Robot lower arm, 150 a year. Datum: shoulder axis; z up the arm, y back, x across.

- Drive: face at x −107, recess 80 × 5, six M10 and three 10 mm pins on 120.
- Shoulder cheeks: x ±112. Below the axis a buttress, x −112 to 14, carries buffers, faces 18° either side of straight down, 112 out. The arm must land on them 13° beyond 60° back and 90° forward. Switches stand 6 high on the cheek at x −112.
- Elbow: axis at z 725, joint 132 wide, swinging ±60° about square, its tail's underside 52 below the axis. The tail lands on 12 mm buffers 2° later. In front the forearm's underside, which rises about 3° toward the wrist, lands on an 8 mm pad, also about 2° late.
- Elbow pin and sleeve: 30 across, seats at x ±92; flange screws, four M5 on 41. Lids: x ±110, four M5 on 130.
- A rod eye, 66 across, its inner face at x 35, swings to y 100, z 196.
- Switch dogs: two, 8 thick, inside the fork at x 74, one in front and one behind. They start 38 mm from the elbow's axis, outside the joint's end caps, which are 66 across. Each has two M5 screws on a 90 circle about the elbow, 70° and 100° from the arm's axis, and can be shifted 2 mm either way to set it.
- Apron strip: two M6 at x ±60, y −73, z 165. Conduit clip: one M5 at x 112, y −38, z 475.

Peaks: 1,900 N m at the shoulder, 12 kN down the arm at x 56. Weight loads the shoulder motor.

A closed box resists both the shoulder's torque and the sideways bending from the off-centre 12 kN. I cast it in A356, in sand round one core, and have it aged to T6. The box is 170 wide with 8 mm side walls.

A 152 mm hub reaches to the drive at x −107, with a 4 mm pilot for its recess. Two lugs at the root strike the buttress.

Above, the box swells into a fork 224 wide. Its 148 gap leaves the joint 8 mm each side. The cheeks are 18 thick at the pin, and 116 mm recesses hide its head and nut. One reamer passes both pin bores, so they line up.

The crotch's faces lie 30° off the arm's axis in front and 28° behind, which lets the forearm land flat. An 80 mm pocket clears the rod eye. The core's sand leaves through a 100 mm opening opposite the hub and through the fork.

The part in build123d (millimetres):

```python
"""Lower arm."""

import math
from build123d import *

SHOULDER_Z = 800
ARM = 725  # shoulder to elbow
CRANK = 220  # short side of the parallelogram
LEAN = 25
BACK_RANGE = 60
FORWARD_RANGE = 90
ELBOW_RANGE = 60
AT_SHOULDER = Pos(0, 0, SHOULDER_Z)
AT_ARM = AT_SHOULDER * Rot(-LEAN, 0, 0)  # z along the arm, y to its back
PITCHES = {3: 0.5, 4: 0.7, 5: 0.8, 6: 1, 8: 1.25, 10: 1.5, 12: 1.75, 16: 2}
CLEAR = {3: 3.4, 4: 4.5, 5: 5.5, 6: 6.6, 8: 9, 10: 11}
DRAFT = 1.2
LOW = (Align.CENTER, Align.CENTER, Align.MIN)
HERE = Location()
HALF_TURN = Rot(0, 0, 180)
RIGHT = Rot(0, 90, 0)
LEFT = Rot(0, -90, 0)
FRONT = Rot(90, 0, 0)
CUT = Mode.SUBTRACT


def sin(a):
    return math.sin(math.radians(a))


def cos(a):
    return math.cos(math.radians(a))


def tan(a):
    return math.tan(math.radians(a))


def circle(d, n, z=0, start=0):
    """n places on a bolt circle, or one at each of a list of angles."""
    return [Rot(0, 0, start + a) * Pos(d / 2, 0, z) for a in (n if isinstance(n, tuple) else [360 * k / n for k in range(n)])]


def within(frame, spots):
    return [frame * s for s in spots]


def lifted(spots, z):
    return [s * Pos(0, 0, z) for s in spots]


def chamfered(section):
    """The corners of a section; a third number breaks that corner."""
    out = []
    for k, p in enumerate(section):
        for q in (section[k - 1], section[(k + 1) % len(section)]) if len(p) > 2 else [None]:
            share = p[2] / math.dist(p[:2], q[:2]) if q else 0
            out.append(tuple(a + share * (b - a) for a, b in zip(p[:2], q or p)))
    return out


def outline(corners, plane=Plane.XY):
    """A face from its corners; a third number rounds that corner."""
    face = Face(Wire.make_polygon([c[:2] for c in corners]))
    for c in corners:
        if len(c) > 2:
            face = face.fillet_2d(c[2], [face.vertices().sort_by_distance(c[:2])[0]])
    return plane * (face if face.normal_at().Z > 0 else -face)


def turn(section, at=HERE, mode=Mode.ADD):
    """Revolves a section of (radius, z) about z."""
    plane = Plane(at)
    revolve(at * outline(chamfered(section), Plane.XZ), Axis(plane.origin, plane.z_dir), mode=mode)


def rod(d, z0, z1, at=HERE, mode=Mode.ADD):
    with Locations(at * Pos(0, 0, z0)):
        Cylinder(d / 2, z1 - z0, align=LOW, mode=mode)


def block(x, y, z, at=HERE, mode=Mode.ADD):
    with Locations(at * Pos(sum(x) / 2, sum(y) / 2, sum(z) / 2)):
        Box(abs(x[1] - x[0]), abs(y[1] - y[0]), abs(z[1] - z[0]), mode=mode)


def boss(d, z0, z1, at=HERE, mode=Mode.ADD, draft=2):
    """A round boss that narrows from d at z0 toward z1."""
    turn([(0, z0), (d / 2, z0), (d / 2 - abs(z1 - z0) * tan(draft), z1), (0, z1)], at, mode)


def drafted(corners, half, edge=0):
    """A side view (y, z) drawn out to both sides of the parting x = 0, its edges rounded."""
    with BuildPart() as side:
        extrude(outline(corners, Plane.YZ), half, taper=DRAFT)
        if edge:
            fillet(side.faces().sort_by(Axis.X)[-1].edges(), edge)
        mirror(about=Plane.YZ)
    return side.part


def drill(table):
    """Cuts a table of (kind, size, depth, places): "drill", "sink" (flat bottom), "ream", "tap" (blind) or "thread" (through)."""
    holes = []
    for kind, d, depth, spots in table:
        steps = [(d / 2, 0.01), (d / 2, -depth)]
        if kind == "tap":
            steps += [((d - PITCHES[d]) / 2, -depth), ((d - PITCHES[d]) / 2, -depth - 3 * PITCHES[d])]
        if kind == "ream":
            steps += [(d / 2 - 0.03, -depth), (d / 2 - 0.03, -depth - 1)]
        hole = Solid.revolve(Face(Wire.make_polygon([(r, 0, z) for r, z in [(0, 0.01), *steps, (0, steps[-1][1])]])), 360, Axis.Z)
        holes += [s * hole for s in spots]
    if holes:
        add(holes, mode=CUT)


def oblong(x0, x1, y0, y1, *radius):
    return [(x0, y0, *radius), (x1, y0, *radius), (x1, y1, *radius), (x0, y1, *radius)]


RV_PILOT = 80
RV_OUT = -42
RV_OUT_BOLTS, RV_PINS = circle(120, (46, 74, 166, 194, 286, 314)), circle(120, 3, RV_OUT, 60)
RV_PIN = (10, 24)  # the pilot alone centres the carrier; three spring pins back its screws up in shear, and yield to what their holes stray
PILOT_H = 4
DRAIN_D, DRAIN_DOWN = 6.75, 10


def carrier_pin_holes(at):
    """In the driven hub; H12, as spring pins ask."""
    return ("drill", RV_PIN[0], RV_PIN[1] / 2 + 1, within(at, RV_PINS))


def drain_plug(at, hub):
    return at * Rot(0, 0, 240) * Pos(hub / 2, 0, RV_OUT - DRAIN_DOWN) * RIGHT


def drain_holes(at, hub):
    """Old grease leaves through the carrier's bore, the pilot, and a plug in the rim of the driven hub."""
    return [("drill", DRAIN_D, PILOT_H + DRAIN_DOWN + 3.5, [at * Pos(0, 0, RV_OUT + PILOT_H)]), ("drill", DRAIN_D, hub / 2, [drain_plug(at, hub)]), ("tap", 8, 11, [drain_plug(at, hub)])]


BUFFER_T = 12
SWITCH_H = 6
FRAME_END = 14
GAP_HALF = 112
RV_X = 149  # the reducers' seats
AT_NEAR = AT_SHOULDER * Pos(-RV_X, 0, 0) * LEFT * Rot(0, 0, -90)
HUB_X = RV_X + RV_OUT  # faces of lower arm and crank
FRAME_ANGLE = 18
OVERRUN = 13  # from the end of the range to the buffer; the switch trips 10 before that
ARM_LUGS = (-BACK_RANGE - OVERRUN - FRAME_ANGLE, FORWARD_RANGE + OVERRUN + FRAME_ANGLE)  # their striking faces, from straight down toward the front
ARM_HALF, ARM_WALL, FORK_HALF, FORK_GAP = 85, 8, 112, 74
HUB_D, FORK_R, FORK_START, SWELL, CROTCH = 152, 76, 405, 42, 585
ARM_SIDE = [(-82, -82, 78), (82, -82, 78), (72, 190), (64, 430), (56, 560), (-58, 560), (-62, 420), (-72, 160)]
FORK_SIDE = [(-61, FORK_START), (61, FORK_START), (60, 570, 200), (FORK_R + 4, 690, 200), (FORK_R + 4, ARM + FORK_R + 4, FORK_R), (-FORK_R - 4, ARM + FORK_R + 4, FORK_R), (-FORK_R - 4, 690, 200), (-63, 570, 200)]
BEVEL_Z, BEVEL_Y = 492, -62  # the crotch slopes away from the forearm at both ends of its swing
BEVEL = 90 - ELBOW_RANGE
BACK_BEVEL, FORE_LOW = BEVEL - 2, -52  # the underside of the tail lands flat on two buffers 2 degrees past the range
EYE_RELIEF, RELIEF_D, RELIEF_X = Rot(-BEVEL + 3, 0, 0) * Pos(0, 0, CRANK) * RIGHT, 80, 28  # room for the lower rod eye while the front pad is pressed in
CUP_D, CUP_X = 116, 92  # recess for the pin's head and nut
AT_ELBOW = Pos(0, 0, ARM)
ELBOW_FACES = [AT_ELBOW * side * Pos(0, 0, FORK_HALF - 2) for side in (LEFT, RIGHT)]
ELBOW_COVER_BOLTS = circle(130, 4, 0, 45)
DOG_T = 8
SLOW_TRACK = 45
DOG_BOLTS = circle(2 * SLOW_TRACK, (70, 100))
DOG_PLAY = 9
AT_DOGS = [AT_ELBOW * Pos(FORK_GAP, 0, 0) * LEFT, AT_ELBOW * Pos(FORK_GAP - DOG_T, 0, 0) * RIGHT * HALF_TURN]  # x along the arm; the second is turned over
DOG_SCREWS = [Pos(CUP_X, *tuple((at * b).position)[1:]) * RIGHT for at in AT_DOGS for b in DOG_BOLTS]
STRIP_Y, STRIP_Z = -73, 165
STRIP_BOLTS = [Pos(x, STRIP_Y, STRIP_Z) * FRONT for x in (-60, 60)]
LUG_END, LUG_R = GAP_HALF - SWITCH_H - 3.5, 128  # the lugs pass 3.5 over the switches
AT_POCKETS = Pos(0, 0, 606)
POCKET_HOLES = [AT_POCKETS * side * Pos(0, 0, FORK_HALF - 19) for side in (LEFT, RIGHT)]
ARM_CLIP = Pos(FORK_HALF, -38, 475) * RIGHT * Rot(0, 0, -90)
SLEEVE_D = 30
PIN_BOLTS, AT_ELBOW_PIN = circle(41, 4, 0, 45), AT_ELBOW * RIGHT * Pos(0, 0, CUP_X)
ARM_DRIVE = AT_ARM.inverse() * AT_NEAR
ARM_BOLTS = lifted(within(ARM_DRIVE, RV_OUT_BOLTS), RV_OUT)
ARM_HOLES = [("tap", 10, 18.5, ARM_BOLTS), carrier_pin_holes(ARM_DRIVE), ("tap", 5, 11, within(AT_ELBOW_PIN, PIN_BOLTS)), ("tap", 5, 11.5, [f * b for f in ELBOW_FACES for b in ELBOW_COVER_BOLTS]),
             ("thread", 6, 16, STRIP_BOLTS), ("thread", 5, 10, [ARM_CLIP]), ("drill", DOG_PLAY, CUP_X - FORK_GAP, DOG_SCREWS), *drain_holes(ARM_DRIVE, HUB_D)]
ARM_TOOLING = [Pos(0, y, 100) for y in (-35, 35)]  # between the cheeks of the shoulder; with the holes in the pockets they hold the casting for milling
ARM_TOOLING_HOLES = [("drill", CLEAR[8], FORK_HALF - 19 - FORK_GAP, POCKET_HOLES), ("drill", CLEAR[8], ARM_WALL + 2, [s * side * Pos(0, 0, ARM_HALF + 1) for s in ARM_TOOLING for side in (LEFT, RIGHT)])]


def arm_body(stock=0):
    with BuildPart() as body:
        add(drafted(ARM_SIDE, ARM_HALF, 8))
        with BuildPart():  # the fork swells from the box
            add(drafted(FORK_SIDE, FORK_HALF, 4))
            extrude(outline([(-ARM_HALF + 3, FORK_START), (ARM_HALF - 3, FORK_START), (FORK_HALF + 1, FORK_START + SWELL), (FORK_HALF + 1, 900), (-FORK_HALF - 1, 900), (-FORK_HALF - 1, FORK_START + SWELL)], Plane.XZ), 100, both=True, mode=Mode.INTERSECT)
        boss(HUB_D, ARM_HALF - 10, HUB_X + PILOT_H + stock, LEFT)
        with BuildPart():  # each lug is as wide as the buttress that it strikes
            for a, side in zip(ARM_LUGS, (1, -1)):
                add(Rot(-a, 0, 0) * drafted([(0, -50), (0, -LUG_R, 5), (side * 20, 2 - LUG_R, 10), (side * 56, -50)], LUG_END))
            block((FRAME_END, LUG_END + 1), (-2 * LUG_R, 2 * LUG_R), (-2 * LUG_R, 2 * LUG_R), mode=CUT)
        boss(RELIEF_D + 3, ARM_HALF + 5, RELIEF_X, EYE_RELIEF, CUT, DRAFT)
        extrude(outline([(STRIP_Y, STRIP_Z - 14, 3), (-60, STRIP_Z - 14), (-60, STRIP_Z + 14), (STRIP_Y, STRIP_Z + 14, 3)], Plane.YZ), ARM_HALF - 8, both=True)
        for side in (LEFT, RIGHT):
            boss(CUP_D - 1.5 * stock, FORK_HALF + 1, CUP_X + stock, AT_ELBOW * side, CUT, 1.2 if stock else 0)
        for x in (-1, 1):  # a pocket in each cheek
            extrude(outline(oblong(-30, 30, 575, 638, 14), Plane.YZ.offset(x * (FORK_HALF + 1))), 20, dir=(-x, 0, 0), taper=8, mode=CUT)
    return body.part


def back_bevel(y, under=0):
    """The height of the crotch's rear slope, or of a plane under it."""
    return ARM - (BUFFER_T - FORE_LOW + under + y * cos(BACK_BEVEL)) / sin(BACK_BEVEL)


def arm_room(reach=0):
    """The core: the hollow of the box and the gap of the fork, joined by two windows in the back of the crotch."""
    rise, top = (CROTCH - BEVEL_Z) * tan(BEVEL), ARM + FORK_R + 10 + reach
    wide, ridge = FORK_R + 10 + reach, (back_bevel(0) - CROTCH) * tan(BACK_BEVEL)
    with BuildPart() as room:
        extrude(outline([(-71, -71, 66), (71, -71, 66), (62, 190), (52, 430), (50, BEVEL_Z - 4), (4, CROTCH - 12), (-4, CROTCH - 12), (-51, BEVEL_Z - 4), (-52, 420), (-60, 160)], Plane.YZ), ARM_HALF - ARM_WALL, both=True)
        fillet(room.faces().filter_by(Axis.X).edges(), 3)
        swell = [(ARM_HALF - 14, FORK_START + 1), (FORK_HALF - 9, FORK_START + SWELL + 3, 6), (FORK_HALF - 9, BEVEL_Z - 5, 6)]  # it follows the outside, so the wall stays even
        extrude(outline(swell + [(-x, *rest) for x, *rest in swell[::-1]], Plane.XZ), 51, both=True)
        extrude(outline([(y, back_bevel(y, under)) for y, under in ((-2, 9), (60, 9), (60, -9), (-2, -9))], Plane.YZ), FORK_GAP + 9, both=True, mode=CUT)
        rod(RELIEF_D + 2 * ARM_WALL + 3, RELIEF_X - ARM_WALL, ARM_HALF, EYE_RELIEF, CUT)
        rod(100, 0, ARM_HALF + 1 + reach, RIGHT)
        extrude(outline([(-wide, BEVEL_Z), (BEVEL_Y - 6, BEVEL_Z - 6 / tan(BEVEL)), (BEVEL_Y + rise, CROTCH, 4), (ridge, CROTCH, 4), (6 - BEVEL_Y, back_bevel(6 - BEVEL_Y)), (wide, BEVEL_Z), (wide, top), (-wide, top)], Plane.YZ), FORK_GAP, both=True)
        for x in (-1, 1):
            extrude(outline(oblong(x * 34, x * 66, BEVEL_Z, CROTCH - 28, 12), Plane.XZ), -70, dir=(0, -1, 0))
    return room.part


with BuildPart() as arm:
    add(arm_body())
    add(arm_room(), mode=CUT)
    turn([(RV_PILOT / 2 - 0.01, HUB_X), (HUB_D / 2 + 3, HUB_X), (HUB_D / 2 + 3, HUB_X + 10), (RV_PILOT / 2 - 0.51, HUB_X + 10), (RV_PILOT / 2 - 0.51, HUB_X + PILOT_H), (RV_PILOT / 2 - 0.01, HUB_X + PILOT_H - 0.5)], LEFT, CUT)
    for face in ELBOW_FACES:
        rod(2 * FORK_R + 24, 0, 5, face, CUT)
    rod(SLEEVE_D, -FORK_HALF, FORK_HALF, AT_ELBOW * RIGHT, CUT)
    drill(ARM_HOLES + ARM_TOOLING_HOLES)

result = arm.part
```
